Two folding bails on the side walls let people lift a 30.5 kg inverter, and one bail may carry it all. Each bail turns between two of these pivots, set 100 mm apart, one above the other.

- The bail's legs are 8 mm rod, their ends chamfered 2.4 mm. A pivot pin, 3 mm across and 14 mm long, crosses each leg 4 mm from its end. A knurl on the pin's last 2.5 mm is pressed into the pivot and holds it.
- The bail folds back parallel to the wall and swings out square to it. The pivot must stop it within 5° beyond either position.
- Lifting pushes along the pin's axis. One pivot may take all 300 N, and with the grip 39 mm out, also 300 × 39/100 = 117 N away from the wall.
- The wall is 2 mm sheet with a 5.5 mm hole. Inside it lie a 1.2 mm sealing washer and an M5 lock nut 6.2 mm high.
- With the bail folded, nothing may stand more than 50 mm off the wall.
- It lives outdoors. Volume: 200,000 a year.

The pivot must carry a lift, stop the bail at both ends and survive weather. I turn it in one piece with its stud from 303, a stainless steel that cuts freely, then mill the slot and ream the pin's hole.

The slot is 8.4 mm wide for the 8 mm rod and open to one side. Its floor and its flat end both lie 4.4 mm from the pin's axis, 0.4 mm more than the rod's radius. The floor therefore stops the bail about 3° past folded, and the flat end about 4° past square, with no extra part. A round end at the same place would jam the bail before it is folded: 1.6 mm past the pin's axis, where the rod's chamfer begins, it would narrow the slot to 7.92 mm, and the rod is 8 mm. The flat end's corners have a radius of 2.5 mm and begin only 1.9 mm past the axis, so the slot keeps its full 8.4 mm as far as the chamfer, and the rod clears.

The body is 16 mm across, so the 14 mm pin ends inside it, and the cheeks are 3.8 mm thick at the pin. If the rod presses at the cheek's top, 13 mm up, and the foot tips on its edge, the M5 stud sees 300 × 13/8 + 117 = 605 N, or 43 MPa on 14.2 mm².

The stud is 10 mm long: wall, washer and nut take 9.4 mm.

The part in CadQuery (millimetres):

```python
"""Handle post. The slot's floor stops the folded bail, its flat end the raised one."""

import cadquery as cq

HANDLE_D = 8
POST_D = 16
POST_H = 13
PIVOT_H = 7.5
PIVOT_D = 3
PIVOT_ROOM = 4.4
POST_SLOT, POST_CHAMFER = HANDLE_D + 0.4, 0.8
SLOT_R = 2.5  # corners of the slot's end; a full round would jam the folded rod
POST_STUD = 10

post = cq.Workplane("XY").circle(POST_D / 2).extrude(POST_H).faces(">Z").edges().chamfer(POST_CHAMFER)
stud = cq.Workplane("XY").circle(2.5).extrude(-POST_STUD).faces("<Z").edges().chamfer(0.5)
slot = (
    cq.Workplane("XY", origin=(PIVOT_ROOM - POST_D, 0, PIVOT_H - PIVOT_ROOM))
    .rect(2 * POST_D, POST_SLOT)
    .extrude(POST_H)
    .edges("|Z")
    .fillet(SLOT_R)
)
pivot = cq.Workplane("XZ", origin=(0, 0, PIVOT_H)).circle(PIVOT_D / 2).extrude(POST_D, both=True)

result = post.union(stud).cut(slot).cut(pivot)
```
